A soft desiccant sachet, 60 x 30 x 8 mm and 10 g, lies flat on the deck of a sealed instrument. It needs a holder from which it can be changed from above, by hand and without a tool, each time the instrument is opened.

The deck's top is z = 0. Two M3 threads, 72 mm apart along x, take pan-head screws with 5.6 mm heads; the origin is midway between them. The edge of a circuit board runs along y = 22 mm, from z = 14 up, and must not hinder the change.

Knocks of 30 g come from any side, about 3 N on the sachet. The gas inside has to reach the sachet freely. The holder must not shed iron or conduct, as magnetometers work nearby. We need 40 a year.

Lips that hook over the sachet are undercuts. Printed in nylon powder they need no tool, which suits 40 a year, and PA12 is tough and doesn't conduct.

Two jaws, 24 mm long, stand 30 mm apart with walls of 1.5 mm. At the top, lips reach in by 3 mm each, so the mouth is 24 mm wide. The soft sachet is pressed past their 45° slopes and lies under them; they stand 8 mm above the 2 mm floor. The short jaws leave most of the sachet open to the gas.

A bar, 82 x 10 x 2 mm, runs lengthwise to the two 3.4 mm screw holes. On it stand two end stops, 60 mm apart inside, which clear the screw heads by 1.7 mm. The jaws end at y = 16.5 mm, so the board's edge leaves the way up free. Their inner corners have a 0.6 mm radius.

The model, in OpenSCAD:

```openscad
// Sachet clip. Two jaws with lips, and a bar with a stop at each end of the sachet; z = 0 lies on the deck.

$fn = 96;
eps = 0.01;

M3_CLEAR = 3.4;
SACHET_LENGTH = 60;
SACHET_WIDTH = 30;
SACHET_THICK = 8;
// the soft sachet is pressed in from above, between two lips
CLIP_FLOOR = 2;
CLIP_WALL = 1.5;
CLIP_LIP = 3;
CLIP_JAW = 24;
CLIP_BAR = 10;
CLIP_SCREW_SPAN = 72;
CLIP_NOSE = 1;
CLIP_BLEND = 0.6;

side = SACHET_WIDTH / 2;
top = CLIP_FLOOR + SACHET_THICK;
nose = top + CLIP_NOSE;
tip = nose + CLIP_LIP;

module jaws() {
    difference() {
        translate([-side - CLIP_WALL, 0])
            square([2 * (side + CLIP_WALL), tip]);
        // room for the sachet
        offset(r = CLIP_BLEND) offset(delta = -CLIP_BLEND)
            translate([-side, CLIP_FLOOR])
                square([SACHET_WIDTH, SACHET_THICK]);
        // mouth between the lips
        polygon([
            [side - CLIP_LIP, top - eps], [side - CLIP_LIP, nose], [side + eps, tip + eps],
            [-side - eps, tip + eps], [-side + CLIP_LIP, nose], [-side + CLIP_LIP, top - eps]
        ]);
    }
}

module bar() {
    difference() {
        hull()
            for (x = [-1, 1] * CLIP_SCREW_SPAN / 2)
                translate([x, 0]) circle(d = CLIP_BAR);
        for (x = [-1, 1] * CLIP_SCREW_SPAN / 2)
            translate([x, 0]) circle(d = M3_CLEAR);
    }
}

union() {
    rotate([90, 0, 90])
        linear_extrude(CLIP_JAW, center = true) jaws();

    linear_extrude(CLIP_FLOOR) bar();

    // stops at the ends of the sachet
    for (x = [-1, 1] * (SACHET_LENGTH + CLIP_WALL) / 2)
        translate([x - CLIP_WALL / 2, -CLIP_BAR / 2, 0])
            cube([CLIP_WALL, CLIP_BAR, top]);
}
```
